Hoses run through the middle of a robot's wrist inside a bent nylon sleeve. At each end the sleeve reaches into a hollow gear that turns round it, and we need the running piece between the two.

From the floor of the gear's socket outward: the socket is ground, Ø46 and 7.8 mm deep, with the hoses' hole in its floor. The sleeve ends in a spigot of Ø41.5, from 6.75 to 11.5 mm, and is Ø45.5 beyond that. Its bore is Ø38, and the hoses need all of it. The gear turns at up to 155 rpm against the sleeve while the hoses drag sideways on the sleeve. Gear grease must not reach the hoses. Nylon alone would wear. Each robot takes four, so 1,200 a year.

The piece has to be a bearing and a seal carrier in a wall only 4 mm thick. Phosphor bronze runs well on ground steel at this speed, about 0.4 m/s, and it is quickly turned from bar.

The outside is Ø45.84, which leaves 0.08 mm of radial play in the socket. A groove, 2.8 mm wide, holds a PTFE glide ring with a 2 mm O-ring under it. The O-ring stands still and presses the glide ring outward. Bronze lands on both sides of the groove take the hoses' side load, so the seal doesn't have to. Under the groove 1.8 mm of metal is left.

The bush is 11 mm long and stops 0.5 mm short of the socket's floor. A Ø42 counterbore, 5 mm deep, fits over the sleeve's spigot with a 0.25 mm gap for epoxy. The bore is Ø38, in line with the sleeve's, and its end is chamfered where the hoses leave it.

The model, in FreeCAD:

```python
"""Sleeve bush. z starts where the bent sleeve's two axes cross, and points toward the socket's floor, which lies at z = 27."""

import math

import FreeCAD as App
import Part
from FreeCAD import Vector

LEAD = 0.5  # lead-in chamfers
SLEEVE_R = 23
SLEEVE_BORE_R = 19
SLEEVE_LEG = 26.5
BUSH_FROM = 15.5
BUSH_PLAY = 0.08
BUSH_SOCKET = (21, 20.5)
SLEEVE_GROOVE = (23, 2.8, 20.8)


def outline(points):
    corners = [Vector(x, 0, z) for x, z in points]
    return Part.Face(Part.makePolygon(corners + corners[:1]))


def broken(points):
    """The corners of a turned section; a third number chamfers that corner."""
    out = []
    for before, p, after in zip(points[-1:] + points, points, points[1:] + points[:1]):
        if len(p) == 2:
            out.append(p)
        else:
            out += [tuple(p[i] + (q[i] - p[i]) * p[2] / math.dist(p[:2], q[:2]) for i in (0, 1)) for q in (before, after)]
    return out


def turn(section):
    return outline(section).revolve(Vector(0, 0, 0), Vector(0, 0, 1), 360)


def band(inner, outer, z0, z1):
    return [(inner, z0), (outer, z0), (outer, z1), (inner, z1)]


def sleeve_bush_section():
    r, (socket, floor) = SLEEVE_R - BUSH_PLAY, BUSH_SOCKET
    return broken([(socket, BUSH_FROM, 0.3), (r, BUSH_FROM, 0.3), (r, SLEEVE_LEG, LEAD), (SLEEVE_BORE_R, SLEEVE_LEG, 1.2), (SLEEVE_BORE_R, floor, LEAD), (socket, floor)])


BUSH_GROOVE = band(SLEEVE_GROOVE[2], SLEEVE_R, SLEEVE_GROOVE[0] - SLEEVE_GROOVE[1] / 2, SLEEVE_GROOVE[0] + SLEEVE_GROOVE[1] / 2)


def make_sleeve_bush():
    """Two are bonded on each bore sleeve, in a jig. The lands beside the groove run in a gear's ground socket, and take the hoses' drag off the seal."""
    bush = turn(sleeve_bush_section())
    return bush.cut(turn(BUSH_GROOVE))


result = make_sleeve_bush()
Part.show(result)
```
